The piston of a short air cylinder has almost no length to live in. All positions are from the cylinder's rear face, with the piston fully back; it then moves 3.5 mm forward.

- The 27 mm bore runs from 6.2 to 12.9, where it has a floor. The seal must stay inside it.
- A boss 13 across stands on that floor and reaches back to 9.6.
- The rear plug's inner face is at 3.6, with a recess 16 across down to 1.7.
- A hollow rod, 6.35 outside and 4.3 inside, has its rear end at 5.1, with a 0.15 chamfer round the outside. An 8-32 screw comes through it from the rear into the driver ahead and pulls 2.3 kN.

Pressure is up to 7 bar on either side. The rod and driver do the guiding. Make it for 500 a year.

At both ends of travel I keep 0.3 mm from the neighbours. The front edge ends at 9.1, so it stops at 12.6. A 14 mm recess down to 5.8 swallows the boss. At the back, a 22 mm step ends at 3.9 and a 14 mm hub at 2.0, inside the plug's recess.

The hub gives the depth for a flat-head screw in a 9.2 mm countersink; a cap head would not fit. On the other side a 6.4 mm pilot centres the rod.

It is turned from 6061-T6 bar in two chuckings. The rod's end presses on it with 2,280 / 14.2 mm² = 160 MPa, which the alloy carries.

The outside is 26.6 mm, 0.2 clear all round, since the piston floats on its seal and must not rub. A groove 24 mm across and 2.15 wide takes a 1.78 mm O-ring, squeezed 1 − 1.5 / 1.78 = 16%.

CAD program (CadQuery, mm):

```python
"""Piston."""

import cadquery as cq

LEAD_IN = 0.3
FLAT_HEAD_ANGLE = 82
FLAT_SINK = 9.2  # countersink for a No. 8 flat head (ASME B18.3)
BORE_D = 27
PISTON_D, PISTON_Z, PISTON_L, PISTON_EDGE = BORE_D - 0.4, 5.5, 3.6, 0.2  # it floats on its seal; only the rod and the driver guide it
PISTON_BACK_D, PISTON_BACK_Z = 22, 3.9
PISTON_HUB_D, PISTON_HUB_Z = 14, 2
PISTON_RECESS_D, PISTON_WEB_Z = 14, 5.8
PISTON_GROOVE_D, PISTON_GROOVE_W = 24, 2.15
ROD_SEAT_D, ROD_Z = 6.4, 5.1  # the pilot in the piston, and its floor
ROD_BORE = 4.3


def turned(profile):
    """A solid of revolution about Z from (diameter, z) corners."""
    return (
        cq.Workplane("XZ")
        .polyline([(d / 2, z) for d, z in profile])
        .close()
        .revolve(360, (0, 0, 0), (0, 1, 0))
    )


front, middle = PISTON_Z + PISTON_L, PISTON_Z + PISTON_L / 2
piston = (
    cq.Workplane("XY", origin=(0, 0, PISTON_Z))
    .circle(PISTON_D / 2)
    .extrude(PISTON_L)
    .edges("%CIRCLE")
    .chamfer(PISTON_EDGE)
)
for d, start in ((PISTON_BACK_D, PISTON_BACK_Z), (PISTON_HUB_D, PISTON_HUB_Z)):
    piston = piston.union(
        cq.Workplane("XY", origin=(0, 0, start)).circle(d / 2).extrude(PISTON_Z - start)
    )

groove = (
    cq.Workplane("XY", origin=(0, 0, middle))
    .circle(BORE_D / 2)
    .circle(PISTON_GROOVE_D / 2)
    .extrude(PISTON_GROOVE_W / 2, both=True)
)
# Recess for the body's boss, pilot for the rod
recess = turned([(0, front), (PISTON_RECESS_D, front), (PISTON_RECESS_D, PISTON_WEB_Z), (ROD_SEAT_D + 2 * LEAD_IN, PISTON_WEB_Z),
                 (ROD_SEAT_D, PISTON_WEB_Z - LEAD_IN), (ROD_SEAT_D, ROD_Z), (0, ROD_Z)])

result = (
    piston.cut(groove)
    .cut(recess)
    .faces("<Z")
    .workplane(origin=(0, 0, PISTON_HUB_Z))
    .cskHole(ROD_BORE, FLAT_SINK, FLAT_HEAD_ANGLE)
)
```
